Oil for a tong's opening cylinder has to pass under the front hood, where a loose hose would hang out and get caught. Design the fixed line for that stretch.

Put zero at the upper end's centre. There the line points straight up into a cutting-ring union for 12 mm tube. The other end faces sideways, along +x, at x = 280 mm and 64 mm lower, into the same kind of union. Both ends lie in one vertical plane. Each union's nut needs at least 30 mm of straight tube. A clamp 30 mm long holds the line at x = 115 mm, on the lower run. A second line passes 20 mm below that run and 30 mm outside the upper end.

Flow is 4 L/min of mineral oil at up to 100 bar while the tong opens. While it shuts, the piston side of its 50/30 cylinder sends 6.25 L/min back through this line to the tank, at low pressure. The line does not move. Ten a year.

The two ends lie in one plane and at right angles, so a single bend joins them and no fitting is needed in between. Precision steel tube suits the cutting rings, which need a true outside diameter.

The unions fix that at 12 mm. With a 1.5 mm wall the bore is 9 mm. Oil at 4 L/min then flows at about 1 m/s, and the 6.25 L/min that comes back at about 1.6 m/s, which is still slow enough for a return line. The 100 bar puts 10 × 12 / (2 × 1.5) = 40 MPa in the wall, which S235 carries easily.

The bend radius is 24 mm on the centre line, twice the tube's diameter. The upper leg is only 64 mm long, and this leaves 40 mm straight for the nut. A radius of 36 mm would leave 28 mm, too little. The lower run keeps 256 mm straight, so the clamp sits on plain tube. Zinc plating protects the outside.

The part in build123d (millimetres):

```python
"""Upper pipe."""

from build123d import *

PIPE_D = 12
PIPE_WALL = 1.5
PIPE_BEND = 24
PIPE_TOP = -760
PIPES = {"upper": (-95, -824, 185), "lower": (-125, -844, 140)}  # riser, height, end


def oil_pipe(riser, height, end):
    drop, run = PIPE_TOP - height, end - riser
    with BuildPart() as part:
        with BuildLine():
            FilletPolyline((0, 0, 0), (0, 0, -drop), (run, 0, -drop), radius=PIPE_BEND)
        with BuildSketch():
            Circle(PIPE_D / 2)
            Circle(PIPE_D / 2 - PIPE_WALL, mode=Mode.SUBTRACT)
        sweep()
    return part.part


result = oil_pipe(*PIPES['upper'])
```
